- Sides, back and front border of a control box on a building-site machine. Floor and top are separate and welded in.
- It stands between two fixing lugs 300 mm apart.
- Inside: a 232 × 192 mm panel, put in from the front, on four M4 fixings at 218 × 178 mm. Its equipment reaches 128 mm from the back's outer face.
- Door: 246 × 196 mm, 13.5 mm deep, flush with the front.
- Left wall, as depth from the front / height above the box's underside: speed knob M16 at 30/207; M20 elbow gland at 32/22; M20 mains inlet at 128/30; socket lead, 16 mm, at 55/114, with M4 fixings 52 mm above and below.
- Both walls: M6 lug fixing at 90/16. Right wall: 6 mm drain at 85/34, closed by a rubber plug in use.
- Dust and knocks. 400 a year.

The shell is one strip of 1.2 mm DC01 with four bends, so no seam runs down the box's upright edges. It is 299 mm wide to go in between the lugs, 250 mm high and 160 mm deep. The depth leaves 18.5 mm between the equipment and the door's rim for wires.

A width of 300 mm would leave no play between the lugs. Paint of about 0.08 mm on each of the four faces that meet would already make the box 0.3 mm too wide to go in. At 299 mm there is 0.7 mm of play left after painting, and the lug bolts draw the walls out to the lugs. Floor and top must be 1 mm narrower too, 296.6 mm between the walls, which is asked of their designer. Their borders stay 25 mm high.

At the front the strip turns in by 24.5 mm on each side. That leaves an opening 250 mm wide, which the panel passes and in which the door has 2 mm on each side. The borders' ends are mitred to meet those of floor and top.

Thin sheet holds no thread. The lug, socket and panel fixings therefore get holes for pressed nuts and standoffs: 8.7, 5.4 and 7.1 mm. All holes are laser-cut in the flat. The borders are bent first, while the press can still reach them.

CAD program (build123d, mm):

```python
"""Box shell. Both sides and the back, with mitred borders. Its origin is the middle of the box's front.

The places of the walls' holes are the machine's: depths count from 10 behind the box's front, heights from the ground, 865 below the box's underside.
"""

from build123d import *

BACK = (0, 1, 0)
FRONT = (0, -1, 0)
UP = (0, 0, 1)
SIDES = (-1, 1)
BASE = (Align.CENTER, Align.CENTER, Align.MIN)
CUT = Mode.SUBTRACT
SHELF_Z = 865
LEAD_HOLE = 16
BOX_W, BOX_H, BOX_D, BOX_T, BOX_FRONT, BOX_BORDER = 299, 250, 160, 1.2, -10, 25  # 1 narrower than the gap between the lugs
SIDE_BORDER = 24.5  # BOX_BORDER is the height of the borders on floor and top, which the mitres meet
BOX_MID = SHELF_Z + BOX_H / 2
BOX_LUG_Y = 80
BOX_LUG_Z = 881
DRAIN = (75, 899, 6)
SOCKET_AT = (45, 979)
SOCKET_SCREWS = 104
KNOB_AT, ELBOW_AT, INLET_AT = (20, 1072), (22, 887), (118, 895)
PANEL_SCREWS = (218, 178)
CLINCH_HOLE, STANDOFF_HOLE = {4: 5.4, 6: 8.7}, {3: 4.2, 4: 7.1}


def spot(x, y, z, up=UP, along=None):
    """A place: the piece's z points along up, its x along along."""
    return Location(Plane(origin=(x, y, z), x_dir=along, z_dir=up))


def grid(across, along):
    """The four corners of a hole pattern."""
    return [(i * across / 2, j * along / 2) for i in SIDES for j in SIDES]


def boss(d, start, way, length, mode=Mode.ADD):
    """A round boss from start along way, in the part that is being built."""
    with Locations(spot(*start, way)):
        Cylinder(d / 2, length, align=BASE, mode=mode)


def bore(d, start, way, length):
    boss(d, start, way, length, CUT)


def outline(points, plane=Plane.XY):
    with BuildSketch(plane) as sketch:
        with BuildLine():
            Polyline(*points, close=True)
        make_face()
    return sketch.sketch


def fold(points, t, plane=Plane.XY):
    """The section of a sheet with square bends of inside radius t; points follow its outside, turning left."""
    outer = [Vector(p) for p in points]
    normals = [Vector(0, 0, 1).cross(b - a).normalized() * t for a, b in zip(outer, outer[1:])]
    inner = [p + a + b for p, a, b in zip(outer, [Vector(), *normals], [*normals, Vector()])]
    with BuildSketch(plane) as sketch:
        with BuildLine():
            Polyline(*outer, *inner[::-1], close=True)
        make_face()
        for corners, radius in ((outer[1:-1], 2 * t), (inner[1:-1], t)):
            fillet([v for v in sketch.vertices() if any((Vector(v) - c).length < 0.001 for c in corners)], radius)
    return sketch.sketch


BOX_X = BOX_W / 2
BOX_BEND = 2 * BOX_T
SOCKET_SCREW_AT = [(SOCKET_AT[0], SOCKET_AT[1] + s * SOCKET_SCREWS / 2) for s in SIDES]
LEFT_WALL_HOLES = [(CLINCH_HOLE[6], (BOX_LUG_Y, BOX_LUG_Z)), (16.3, KNOB_AT), (20.3, ELBOW_AT), (20.3, INLET_AT), (LEAD_HOLE, SOCKET_AT), *[(CLINCH_HOLE[4], p) for p in SOCKET_SCREW_AT]]
RIGHT_WALL_HOLES = [(CLINCH_HOLE[6], (BOX_LUG_Y, BOX_LUG_Z)), (DRAIN[2], DRAIN[:2])]

inner, half = BOX_X - SIDE_BORDER, BOX_H / 2
with BuildPart() as shell:
    extrude(fold([(inner, 0), (BOX_X, 0), (BOX_X, BOX_D), (-BOX_X, BOX_D), (-BOX_X, 0), (-inner, 0)], BOX_T), half, both=True)
    for s in SIDES:
        edge = BOX_X - BOX_BEND
        extrude(outline([(inner, s * (half - BOX_BORDER)), (edge, s * (half - BOX_BEND)), (edge, s * half), (-edge, s * half), (-edge, s * (half - BOX_BEND)), (-inner, s * (half - BOX_BORDER))], Plane.XZ),
                BOX_T, dir=BACK, mode=CUT)
    for s, holes in ((-1, LEFT_WALL_HOLES), (1, RIGHT_WALL_HOLES)):
        for d, (y, z) in holes:
            bore(d, (s * BOX_X, y - BOX_FRONT, z - BOX_MID), (-s, 0, 0), BOX_T)
    for x, z in grid(*PANEL_SCREWS):
        bore(STANDOFF_HOLE[4], (x, BOX_D, z), FRONT, BOX_T)

result = shell.part
```
